- Carries the controller of a rack power unit as one plug-in, drawn out by hand while the system is live.
- Datum: x forward from the bay's mouth, y from the bay's middle, z from its floor.
- Bay: 95 mm wide, 41.6 mm high; a socket's mouth lies at x -242.
- Circuit board: 130 long, 70 wide, underside at z 12. Its contact edge must reach x -251. M3 holes at x -227 and -127, y ±30.
- Display with keys, facing forward: snap-in body 68 x 25 mm, 12 deep.
- Case flange beside the bay: front face at x 0, from y 48.6 to 61, with an M3 thread at y 53.5, z 20.8.
- Nothing may stand more than 40 mm in front of the mouth.
- 2,000 a year.

The tray has to slide like a drawer, stop at the right depth and give the fingers something to pull. A channel of 1 mm DC01 steel, punched, bent and powder coated, does all three.

- It is 94 mm wide and 40.8 mm high: 0.5 mm of play each side and 0.8 mm above.
- It is 236 mm long, so the board's contact edge stands 15 mm out behind it and enters the socket freely.
- The face folds up from the floor and reaches past one wall to y 59.5. There it meets the case flange, which sets the depth, and a captive M3 thumb screw holds it. The screw's hole is countersunk for a flared ferrule.
- The opposite wall runs on through the face as a pull tab, 20 mm long with a 12 mm hole. No handle has to be bought.
- Apart from the tab, the side walls end 0.4 mm behind the face and back it when keys are pressed.
- The display window is 68.5 x 25.5 mm. Four holes take clinched standoffs for the board.

CAD program (CadQuery, mm):

```python
"""Controller tray. Its origin lies on the floor, in the middle of the bay's mouth."""

import cadquery as cq

DEPTH = 310
T, THIN = 1.2, 1  # sheet of the case and of the inner pieces; each is bent at a radius of its thickness
RELIEF, RELIEF_DEPTH = 1.5, 3
CORNER_Y = 212.5  # the thumb screw, from the middle of the case
M3_SHANK = 4.2
SNAP_PLAY = 0.5
BACKING_GAP = 0.4
BAY_PITCH = 106
PARTITION_Y = [-207 + BAY_PITCH * k for k in range(4)] + [207]
CONTROLLER_Y = sum(PARTITION_Y[3:]) / 2
CARD_X = 59
TRAY_L, TRAY_W, TRAY_H, TRAY_FACE = 236, 94, 40.8, (-47, 59.5)
PULL_L, PULL_Z, PULL_HOLE = 20, (8, 34), 12
BOARD_HOLES = [(x, y) for x in (24, 124) for y in (-30, 30)]
DISPLAY = (68, 25, 12)
DISPLAY_Z = 22
LOCK_Z = 22
FERRULE_D = 5.6
FLARE_D = 6.6


def block(x, y, z):
    """A box between three pairs of limits."""
    return (
        cq.Workplane()
        .box(x[1] - x[0], y[1] - y[0], z[1] - z[0], centered=False)
        .translate((x[0], y[0], z[0]))
    )


def span(width, middle=0):
    return middle - width / 2, middle + width / 2


wall = (TRAY_W - THIN) / 2
neck = TRAY_W / 2 - 2 * THIN

# floor and side walls
length = (-TRAY_L, -RELIEF_DEPTH)
tray = (
    block(length, span(TRAY_W), (0, TRAY_H))
    .edges("|X and <Z")
    .fillet(2 * THIN)
    .cut(
        block(length, span(TRAY_W - 2 * THIN), (THIN, TRAY_H))
        .edges("|X and <Z")
        .fillet(THIN)
    )
)

# face, bent up from the floor
front = (
    block((-10, THIN), span(2 * neck), (0, TRAY_H))
    .edges("|Y and >X and <Z")
    .fillet(2 * THIN)
    .cut(
        block((-10, 0), span(2 * neck), (THIN, TRAY_H))
        .edges("|Y and >X and <Z")
        .fillet(THIN)
    )
)
tray = tray.union(front).union(block((0, THIN), TRAY_FACE, (RELIEF_DEPTH, TRAY_H)))

for y in (-wall, wall):  # the walls back the face
    tray = tray.union(
        block((-RELIEF_DEPTH, -BACKING_GAP), span(THIN, y), (2.5 * THIN, TRAY_H))
    )

tray = tray.cut(
    block((0, THIN), (TRAY_FACE[0], RELIEF - wall), (PULL_Z[0] - RELIEF, PULL_Z[1] + RELIEF))
)

# one wall runs on through the face as the pull tab
tray = tray.union(block((-RELIEF_DEPTH, PULL_L), span(THIN, -wall), PULL_Z))
tray = tray.cut(
    cq.Workplane("XZ", origin=(PULL_L - PULL_HOLE / 2 - 3, THIN / 2 - wall, sum(PULL_Z) / 2))
    .circle(PULL_HOLE / 2)
    .extrude(THIN)
)

# display window
tray = tray.cut(
    block(
        span(3 * T),
        span(DISPLAY[0] + SNAP_PLAY),
        span(DISPLAY[1] + SNAP_PLAY, DISPLAY_Z),
    )
)

# ferrule seat, flared at the back of the face
tray = (
    tray.copyWorkplane(
        cq.Workplane("ZY", origin=(0, CORNER_Y - CONTROLLER_Y, LOCK_Z - T))
    )
    .pushPoints([(0, 0)])
    .cskHole(FERRULE_D, FLARE_D, 90, depth=THIN)
)

# clinched standoffs for the board
tray = (
    tray.copyWorkplane(cq.Workplane("XY", origin=(CARD_X - DEPTH, 0, THIN)))
    .pushPoints(BOARD_HOLES)
    .hole(M3_SHANK, THIN)
)

result = tray
```
